Design a guard that keeps piles and walls off a stern propeller. The vehicle has two, so 400 a year; the mould must open in one direction without slides.

It slides onto a round metal neck, 20 mm across and 31 mm long, against a 27 mm shoulder. That shoulder is zero. A groove 2.7 mm wide and 17.6 mm across lies at 15 mm for fixing. The propeller is 94 mm across, its blades turn between about 45 and 60 mm, and its nut ends at 70 mm. Water must reach it from ahead.

To one side, 80 mm off the shaft's axis, stands a clear dome of 43 mm radius, centred 8 mm ahead of the shoulder. Outboard there is 70 mm from the axis.

A sideways bump brings 250 N on the guard and must not push it into the blades. Sea water, 0 to 50 °C.

Stiffness at low weight in salt water points to glass-filled nylon, PA6-GF30, and 400 a year carries a simple two-plate mould. It parts along the struts, so struts and ring are drafted both ways from there.

The ring is 120 mm outside, so it reaches 60 of the 70 mm outboard. Its bore widens aft from 111.2 mm with the draft, which leaves 8.7 mm at the blade tips. It runs from 41 to 75 mm, so it starts clear of the dome and ends 5 mm behind the nut; a wall astern meets the ring first.

Four struts slope back from the sleeve. Their elliptical sections are 22 mm long at the root and 9 mm at the ring, but only about 5 mm wide, so little water is blocked. The bump sets the ring's size. A ring of 108 mm would leave only 2.7 mm at the blade tips. For that one I estimate 1 mm of give for 106 N, or 2.4 mm under the bump. That holds for dry nylon. Soaked and warm it keeps about half its stiffness, so the give grows to about 4.8 mm, and the smaller ring strikes the blades: it misses by 2.1 mm. So the ring is 12 mm larger. Its struts, 42 mm out from the sleeve instead of 36, give up to 1.6 times as much: 1.6 x 4.8 = 7.7 mm, in a gap of 8.7 mm. That is close, so it needs a test in warm water.

The sleeve's bore is reamed to 20.1 mm. A small pad thickens it for an M2.5 set screw whose tip enters the groove. The screw's hole lies across the mould's opening, so it is drilled and tapped after moulding.

CAD program (build123d, mm):

```python
"""Propeller guard. Its z runs aft along the shaft; the neck's shoulder, the brief's zero, lies at z = 198."""

from build123d import *

neck_y, neck_root_d, neck_d, cone_end_y = 198, 27, 20, 229
guard_d, guard_bore, guard_y, guard_l, guard_nose = 120, 111.2, 239, 34, 3.5  # the ring ends 5 behind the propeller's nut, and lies 8.7 off the blades, as soaked nylon gives up to 7.7
strut_w = (5, 4.4)
strut_y = (213, 243.5)
strut_chord = (22, 9)  # along the shaft
sleeve_end_d, sleeve_bore, guard_screw, guard_screw_y, guard_pad = 24, 20.1, 2.5, strut_y[0], 15


def lathe_section(points):
    """Half section about z from (diameter, z) corners; a third number is the radius of the arc that leads to that corner."""
    flat = [(p[0] / 2, p[1], *p[2:]) for p in points]
    with BuildSketch(Plane.XZ) as section:
        with BuildLine():
            for a, b in zip(flat, flat[1:] + flat[:1]):
                if len(b) > 2:
                    RadiusArc(a[:2], b[:2], b[2])
                elif a[:2] != b:
                    Line(a[:2], b)
        make_face()
    return section.sketch


def drill(at, along, d, depth):
    """A round bar, or the room of a hole, from a point along a direction."""
    with BuildSketch(Plane(at, z_dir=along), mode=Mode.PRIVATE) as mouth:
        Circle(d / 2)
    return Solid.extrude(mouth.sketch.face(), Vector(along).normalized() * depth)


def guard_blank(bore):
    """Sleeve, ring and four struts, drafted from the struts' middles; with the sleeve's bore at bow and stern."""
    end, slope = guard_y + guard_l, 2 * (strut_y[1] - strut_y[0]) / (guard_bore - neck_root_d)
    with BuildPart(mode=Mode.PRIVATE) as strut:
        for r, width, chord in zip((sleeve_bore / 2 + 1, guard_bore / 2 + 1.5), strut_w, strut_chord):
            with BuildSketch(Plane((r, 0, strut_y[0] + slope * (r - neck_root_d / 2)), x_dir=(0, 0, 1), z_dir=(1, 0, 0))):
                Ellipse(chord / 2, width / 2)
        loft()
    with BuildPart() as guard:
        revolve(lathe_section([(bore[0], neck_y), (neck_root_d - 0.3, neck_y), (neck_root_d, strut_y[0]), (sleeve_end_d, cone_end_y), (bore[1], cone_end_y)]), Axis.Z)
        revolve(lathe_section([(guard_bore + 2, guard_y), (guard_d, guard_y + guard_nose, -3.6), (guard_d - 3.6, end, -240), (guard_bore + 0.6, end), (guard_bore, strut_y[1])]), Axis.Z)
        with PolarLocations(0, 4):
            add(strut.part)
        for rise, draft in ((-4, 0.3), (0, 0), (4, 0.3)):
            with BuildSketch(Plane.XY.offset(strut_y[0] + rise).rotated((0, 0, -45))):
                with Locations((guard_pad - 2, 0)):
                    RectangleRounded(4 - draft, 6 - draft, 1)
        loft(ruled=True)
    return guard.part


with BuildPart() as guard:
    add(guard_blank((sleeve_bore, sleeve_bore)))
    add(drill((0, 0, guard_screw_y), (1, -1, 0), guard_screw, neck_d), mode=Mode.SUBTRACT)

result = guard.part
```
